A holding brake needs a fixed plate for its friction disc to be pressed against, 10,000 a year.

1. The disc is 53 across and pushes with 246 N at a mean radius of 23.4. The plate takes half the brake's torque, 2.0 N m.
2. The plate rests on three posts, 6 across, on a 60 circle at -90, 30 and 150 degrees. An M3 screw goes through each.
3. A square hub, 31.5 over its rounded corners, turns in the middle. The friction face should start at 40 diameter.
4. The housing's bore is 73.5. Behind the plate's friction face, 3.8 mm is free before the next piece's rim.
5. The brake's air gap is only 0.2, so the plate may bend by no more than 0.03.

A flat ring with three holes is a stamping. I pierce and blank it from DC01 strip, then grind both faces flat, because any bow comes straight out of the 0.2 gap. Phosphating protects it without adding much to the thickness.

The plate is 70 across, which leaves 1.75 to the housing and 3.3 of steel outside the 3.4 screw holes. The 40 bore sets the inner edge of the friction face and clears the hub by more than 4 mm all round.

Thickness follows from bending. Between two posts the ring spans about 63 mm and carries a third of the load, 82 N. Taken as a straight beam 15 wide and fixed at its ends, 2.8 mm of steel bends by about 0.01 mm. The ring's curve and the load's place inside the posts add to that, so the 0.03 is to be tested. The thickness also leaves 1 mm before the next piece.

CAD program (FreeCAD, mm):

```python
"""Counter plate."""

import math
import FreeCAD as App
import Part
from FreeCAD import Vector

CLEAR = {2.5: 2.9, 3: 3.4, 4: 4.5}
BRAKE_CIRCLE, BRAKE_THREAD = 60, 3
COUNTER_T = 2.8
COUNTER_D = 70
FACE_BORE = 40


def polar(radius, angle):
    return radius * math.cos(math.radians(angle)), radius * math.sin(math.radians(angle))


BRAKE_SCREWS = [polar(BRAKE_CIRCLE / 2, 120 * k - 90) for k in range(3)]

plate = Part.makeCylinder(COUNTER_D / 2, COUNTER_T)
plate = plate.cut(Part.makeCylinder(FACE_BORE / 2, COUNTER_T))
for x, y in BRAKE_SCREWS:
    plate = plate.cut(Part.makeCylinder(CLEAR[BRAKE_THREAD] / 2, COUNTER_T, Vector(x, y, 0)))

result = plate
Part.show(result)
```
